A camera's lens, its day-night filter and the filter's actuator are all held over the image sensor by this part, 200,000 a year, in a housing that may reach 80 °C inside. From the sensor board's face and the optical axis: the M12 × 0.5 lens has 8.5 mm of thread, starts at 3.8 mm and is focused by turning; the actuator, 6 mm in diameter and length with a flat on its side 2.2 mm from its axis, has a stroke of 60° and its shaft on a parallel axis at y 11, with a 3 mm flange up to 4.0 mm. On that shaft a carrier with two 8.6 mm eyes on 11 mm arms swings 45° between heights 0.5 and 3.0 mm, and must stop with either eye on the optical axis. The board is 1 mm thick with 2.5 mm holes at x ±15; screw heads at x ±16, y ±13 reach in to x ±13.8, and another board lies at 11.4 mm.

Focus must hold while the housing warms and cools, so the holder is moulded in PBT with 30% glass, which is stiff and takes up little water.

Its base is a chamber 24.2 mm wide and 3.4 mm high. The width is 2 × (11 sin 45° + 4.3): at each end of the swing the outer eye touches a side wall just as the other eye stands on the axis. No separate stops are needed. The 1.4 mm walls stay clear of the neighbouring screw heads.

A tube 10.5 mm high gives the lens 6.7 mm of thread. Its bore is cored, then drilled and tapped, since a moulded fine thread would have to be unscrewed from the tool. The lens can travel 0.8 mm toward the filter while it is focused.

The actuator sits in a cup with a matching flat, which sets its stroke midway between the walls. Two ears, 8 mm high, take screws through the board.

The model, in CadQuery:

```python
"""Lens holder."""

from math import radians, sin, sqrt
import cadquery as cq

RIB = 1.2
DRAFT = 1
PLAY = 0.1
PILOT_D = 1.9
POST_D = 4.8
SHORT_SCREW = 7
TIP_ROOM = 0.7
LENS_THREAD_D = 12
TUBE_R, TUBE_H, EAR_PITCH, EAR_H = 7.7, 10.5, 30, 8
CHAMBER_H, CHAMBER_Y, HOLDER_WALL = 3.4, (-6.6, 14.2), 1.4
ARM, SWING, EYE_R = 11, 45, 4.3
ACTUATOR_R = 3
ACTUATOR_FLAT = 2.2
ACTUATOR_H = 6
SHAFT_FLANGE_R = 1.5
BOARD_T = 1
DECK_Z = CHAMBER_H + HOLDER_WALL
CHAMBER = (2 * (ARM * sin(radians(SWING)) + EYE_R), CHAMBER_Y[1] - CHAMBER_Y[0])  # its side walls stop the carrier


def rounded_rect(width, height, r):
    """A rectangle with rounded corners."""
    return cq.Sketch().rect(width, height).vertices().fillet(r)


def flatted(r, flat, play=0):
    """A circle with a flat toward +y."""
    r, flat = r + play, flat + play
    x = sqrt(r**2 - flat**2)
    return cq.Sketch().segment((-x, flat), (x, flat)).arc((x, flat), (0, -r), (-x, flat)).assemble()


bore = LENS_THREAD_D
bore_draft = 0

middle = (0, sum(CHAMBER_Y) / 2, 0)
ears = [(-EAR_PITCH / 2, 0), (EAR_PITCH / 2, 0)]

holder = (
    cq.Workplane("XY", origin=middle)
    .placeSketch(rounded_rect(CHAMBER[0] + 2 * HOLDER_WALL, CHAMBER[1] + 2 * HOLDER_WALL, 2 + HOLDER_WALL))
    .extrude(DECK_Z, taper=DRAFT)
)
holder = holder.union(
    cq.Workplane("XY").pushPoints(ears).circle(POST_D / 2 + 0.2).extrude(EAR_H, taper=DRAFT)
)
holder = holder.union(cq.Workplane("XY").circle(TUBE_R).extrude(TUBE_H, taper=DRAFT))
holder = holder.cut(
    cq.Workplane("XY", origin=middle).placeSketch(rounded_rect(*CHAMBER, 2)).extrude(CHAMBER_H)
)
holder = holder.edges(
    cq.selectors.BoxSelector((-50, -50, CHAMBER_H - 0.01), (50, 50, CHAMBER_H + 0.01))
).fillet(0.25)
holder = holder.cut(
    cq.Workplane("XY", origin=(0, 0, CHAMBER_H)).circle(bore / 2).extrude(TUBE_H, taper=-bore_draft)
)

# cup of the actuator
cup = cq.Workplane("XY", origin=(0, ARM, DECK_Z))
holder = holder.union(cup.circle(ACTUATOR_R + RIB).extrude(2.8))
holder = holder.cut(cup.circle(SHAFT_FLANGE_R + 0.25).extrude(2 * DECK_Z, both=True))
# the flat centres its stroke between the stops
holder = holder.cut(cup.placeSketch(flatted(ACTUATOR_R, ACTUATOR_FLAT, PLAY)).extrude(ACTUATOR_H))

holder = holder.cut(
    cq.Workplane("XY").pushPoints(ears).circle(PILOT_D / 2).extrude(SHORT_SCREW - BOARD_T + TIP_ROOM)
)

result = holder
```
